The hand of a child's prosthesis twists into a port on the forearm. This small bolt stops it from turning back until a button is pressed. Datum: end face of the hand's spigot, z = 0; x runs from its axis through the widest lug.

- The bolt slides along z in a radial slot of spigot and lug, 3.2 mm wide, from x = 4.4 outward, up to z = 4.8. The slot's inner end is round.
- The lug is 3 mm thick and reaches x = 10.8; the neck's radius is 9.
- Locked, the bolt stands 1.8 mm above the lug, in a port pocket 3.5 mm wide that ends at x = 10.9. The port is printed in PA12, and its bore has a radius of 9.2.
- Released, it lies below the lug's top. The port's floor is at z = -0.3.
- A 2 mm pin at x = 8 pushes it down by 2.5 mm.
- The wrist passes up to 0.7 N m. Sweat; 50 a year.

Up to 0.7 N m acts on a bolt only a few millimetres long, and sweat gets at it. Stainless 304 sheet is strong enough, and a laser cuts the whole outline in one pass.

Thickness follows from the room. Between the port's floor at -0.3 and the slot's top at 4.8 there are 5.1 mm; a 2.5 mm plate leaves 2.6 mm of travel, just over the 2.5 asked. Released, its top lies at z = 2.3, 0.7 mm below the lug's.

The key is 3 mm wide, for 0.1 mm of play a side, and runs from x = 4.6 to 10.6 with a round inner end like the slot's. About 1.4 mm of it reaches past the port's bore. The pocket's side starts at x = 9.03 and the key's rounded corner at 10.3, so 1.27 mm of flank bears. There 0.7 N m / 9.67 mm = 72 N bears on 1.27 x 1.8 mm, or 32 MPa. The port is the softer side: PA12 yields at about 45 MPa, which leaves a factor of 1.4. An M1.6 thread at x = 8 takes the pin, whose 2 mm shoulder seats on the plate.

CAD program (build123d, mm):

```python
"""Latch key. z = 0 is its underside, which lies 2.3 above the spigot's end face when locked; x is the brief's."""

from build123d import *

LEAD_IN = 0.3  # radius of the two outer corners
KEY_W = 3
KEY_T = 2.5
KEY_XS = (4.6, 10.6)
LATCH_X = 8
LATCH_SCREW_D = 1.6
WRIST_R = 13.5
FAR = 200


def radial_slot(start, width):
    """A slot with a round end at X = start, which runs out along X."""
    with BuildSketch() as slot:
        with Locations((start + WRIST_R, 0)):
            SlotOverall(2 * WRIST_R, width)
    return slot.sketch


def latch_key_blank():
    with BuildSketch() as blank:
        add(radial_slot(KEY_XS[0], KEY_W))
        Rectangle(2 * KEY_XS[1], FAR, mode=Mode.INTERSECT)
        fillet(blank.vertices().group_by(Axis.X)[-1], LEAD_IN)
    return blank.sketch


with BuildPart() as key:
    with BuildSketch():
        add(latch_key_blank())
        with Locations((LATCH_X, 0)):
            Circle(LATCH_SCREW_D / 2, mode=Mode.SUBTRACT)
    extrude(amount=KEY_T)

result = key.part
```
